Needed 100,000 times a year: the piece that shuts the underside of a quadcopter's right rear arm, keeps the motor wires in, and carries that corner on the floor 15 mm below. Measured from the hinge axis along the arm (x) and up from its underside (z), the wire channel is 6.8 mm wide and rises from z 0 at x 22.5 to z 4.2 at x 17.5, while the motor cup at x 77 is 16.4 mm wide inside, with a floor at z 4.8 that carries three screw heads, 3.2 mm across, on a 12 mm circle starting on the x axis. The arm offers four bosses with 1.1 mm holes, ending at z 2.4, two on the centreline at x 28 and 57 and two at 5.5 mm from the motor axis, ±70° from x, and the foot may be pushed sideways with 8 N.

With only 15 mm to the floor, the leg can stand straight under the motor cup, where the arm is stiffest. The piece is an ABS moulding.

The leg is 6 × 6 mm at the top and about 4 × 5 mm at the foot. It is hollow from above with walls of about 1.2 mm, so it cools evenly and its core draws out upward. The 8 N push makes 120 N mm at its top; on about 31 mm³ that is 4 MPa.

Two ribs, 1.2 mm thick, rise inside the cup to 0.1 mm under its floor. They run between the screw heads and brace the leg against a knock.

From there a 1.1 mm plate, 6.5 mm wide, runs along the channel and follows its rise toward the hinge. Round pads with sunk holes meet the four bosses for small thread-forming screws.

The part in CadQuery (millimetres):

```python
"""Rear leg right."""

import math
import cadquery as cq

WALL = 1.2
FINE = 0.6  # degrees on ribs and bosses
SMALL_CLEAR = 1.7
SMALL_SINK = 3.1
REAR_Z = 15
ARM_L = 77
ARM_W = 9.2
NECK_LOW = 4.2
RAMP_START = 17.5
RAMP_END = 22.5
CUP_D = 18.8
CUP_SEAT = 6
ARM_SCREW_X, CUP_SCREW_R, CUP_SCREW_ANGLE, ARM_BOSS_Z = (28, 57), 5.5, 70, 2.4
LID_T, LID_START, LID_GAP = 1.1, 16.5, 0.15  # the cover under each arm
LEG_RIB_Y, LEG_RIB_BACK = 1.9, 4.5  # ribs in the cup, clear of the motor's screws
REAR_LEG = ((-1.7, 4.3, 6), (-0.2, 3.9, 5))  # inner edge, outer edge and width, at the top and at the foot


def polar(r, angle, about=(0, 0)):
    return about[0] + r * math.cos(math.radians(angle)), about[1] + r * math.sin(math.radians(angle))


def slope(angle):
    return math.tan(math.radians(angle))


MOTOR_AT = (ARM_L, 0)
LID_SCREWS = [*[(x, 0) for x in ARM_SCREW_X], *[polar(CUP_SCREW_R, way * CUP_SCREW_ANGLE, MOTOR_AT) for way in (1, -1)]]
LID_D, CUP_FLOOR = CUP_D - 2 * WALL - 2 * LID_GAP, CUP_SEAT - WALL


def leg(sizes, length, depth):
    """The tapering leg, or its hollow, which is open at the top."""
    (inner, outer, half), (heel, toe, sole) = [(near + depth, far - depth, width / 2 - depth) for near, far, width in sizes]
    low = 1.5 * depth - length
    side_view = [(inner, 0), (heel, low), (toe, low), (outer, 0)]
    end_view = [(-half, 0), (-sole, low), (sole, low), (half, 0)]
    if depth:
        spread = CUP_SEAT * slope(FINE)
        side_view += [(outer + spread, CUP_SEAT), (inner - spread, CUP_SEAT)]
        end_view += [(half + spread, CUP_SEAT), (-half - spread, CUP_SEAT)]
    strut = (
        cq.Workplane("XZ", origin=(ARM_L, 0, 0))
        .polyline(side_view).close()
        .extrude(CUP_D, both=True)
        .intersect(
            cq.Workplane("YZ", origin=(ARM_L, 0, 0))
            .polyline(end_view).close()
            .extrude(CUP_D, both=True)
        )
    )
    return strut if depth else strut.edges("not #Z").fillet(0.8)


def screws(d, height):
    """Round bosses or holes at the cover's screws."""
    return cq.Workplane("XY").pushPoints(LID_SCREWS).circle(d / 2).extrude(height)


# They carry a knock on the foot to the cup's screws and floor.
rib_start, rib_end = ARM_L - LEG_RIB_BACK, ARM_L + CUP_D / 2
ribs = (
    cq.Workplane("XY")
    .pushPoints([((rib_start + rib_end) / 2, side * (LEG_RIB_Y + WALL / 2)) for side in (1, -1)])
    .rect(rib_end - rib_start, WALL)
    .extrude(CUP_FLOOR - 0.1, taper=FINE)
)

# The round lid and its ribs, within the cup
cup = cq.Solid.makeCone(LID_D / 2, LID_D / 2 - CUP_SEAT * slope(FINE), CUP_SEAT, cq.Vector(ARM_L, 0, 0))
lid = (
    cq.Workplane("XY", origin=(ARM_L, 0, 0))
    .circle(CUP_D / 2)
    .extrude(LID_T)
    .union(ribs)
    .intersect(cq.Workplane(obj=cup))
)

under = [(LID_START, NECK_LOW), (RAMP_START, NECK_LOW), (RAMP_END, 0), (ARM_L, 0)]
over = [(x + 0.4 * (k in (1, 2)), z + LID_T) for k, (x, z) in enumerate(under)]

result = (
    cq.Workplane("XZ")
    .polyline([*under, *reversed(over)]).close()
    .extrude(ARM_W / 2 - WALL - LID_GAP, both=True)
    .union(lid)
    .union(screws(SMALL_SINK + 1.9, ARM_BOSS_Z))
    .union(leg(REAR_LEG, REAR_Z, 0))
    .cut(leg(REAR_LEG, REAR_Z, WALL))
    .cut(screws(SMALL_SINK, ARM_BOSS_Z - LID_T))
    .cut(screws(SMALL_CLEAR, ARM_BOSS_Z))
)
```
